Where a servo's lead leaves its case, something must keep dust out, hold the lead against a tug, and save it from kinking at the edge. The lead is three 1.3 mm cores side by side; the wall is 1.4 mm thick, with a 5.6 × 4.0 mm opening centred on the lead that is closed across its height as the case is screwed together, and inside, a circuit board's edge stands 2.6 mm from the wall's outer face. Greasy hands and grease from the gears will reach it, and 50,000 are used a year.

One piece of nitrile rubber does all three jobs, and stands the grease. It is moulded round a blade that leaves a 3.9 × 1.3 mm slot for the cores.

The neck is 6.1 × 4.5 mm, 0.5 larger each way than the opening. Closing the case squeezes it, which fills the gap and clamps the lead. It is 1.5 long for the 1.4 wall.

A flange of 7.4 × 5.0, 0.9 thick, sits on each side of the wall, so a pull either way lands on the wall and not on the solder. The inner one ends 2.4 from the outer face, just short of the board.

Outside, a nose 3.4 long tapers by 5° a side from 5.7 × 3.3 mm. It gets softer toward its tip, so the lead bends over a length and not at one edge.

The model, in CadQuery:

```python
"""Grommet. Along z, from the outer face of the case wall."""

import cadquery as cq

CORNER_R = 0.7
EDGE_R = 0.3
WALL = 1.4
RELIEF = 0.2
CORE_D = 1.3
NECK_W, NECK_H, SQUEEZE = 5.6, 4.0, 0.5  # the notch squeezes the rubber by a sixth, so that it clamps the lead
FLANGE_W, FLANGE_H, FLANGE_T = 7.4, 5.0, 0.9
NOSE_W, NOSE_H, NOSE_L, NOSE_R, NOSE_TAPER = 5.7, 3.3, 3.4, 1.0, 5


def up(z):
    return cq.Workplane("XY", origin=(0, 0, z))


neck = WALL + RELIEF / 2
flange = cq.Sketch().rect(FLANGE_W, FLANGE_H).vertices().fillet(CORNER_R).reset()
nose = cq.Sketch().rect(NOSE_W, NOSE_H).vertices().fillet(NOSE_R).reset()
nose_foot = cq.selectors.BoxSelector(
    (-NOSE_W / 2 - EDGE_R, -NOSE_H / 2 - EDGE_R, FLANGE_T - EDGE_R),
    (NOSE_W / 2 + EDGE_R, NOSE_H / 2 + EDGE_R, FLANGE_T + EDGE_R),
    boundingbox=True,
)

grommet = (
    up(0)
    .placeSketch(flange)
    .extrude(FLANGE_T)
    .faces(">Z")
    .edges()
    .fillet(EDGE_R)
    .union(up(FLANGE_T).placeSketch(nose).extrude(NOSE_L, taper=NOSE_TAPER))
    .edges(nose_foot)
    .fillet(EDGE_R)
    .union(up(-neck).box(NECK_W + SQUEEZE, NECK_H + SQUEEZE, neck, centered=(True, True, False)))
    .union(up(-neck - FLANGE_T).placeSketch(flange).extrude(FLANGE_T))
    .cut(up(0).slot2D(3 * CORE_D, CORE_D).extrude(FLANGE_T + NOSE_L, both=True))
)

result = grommet
```
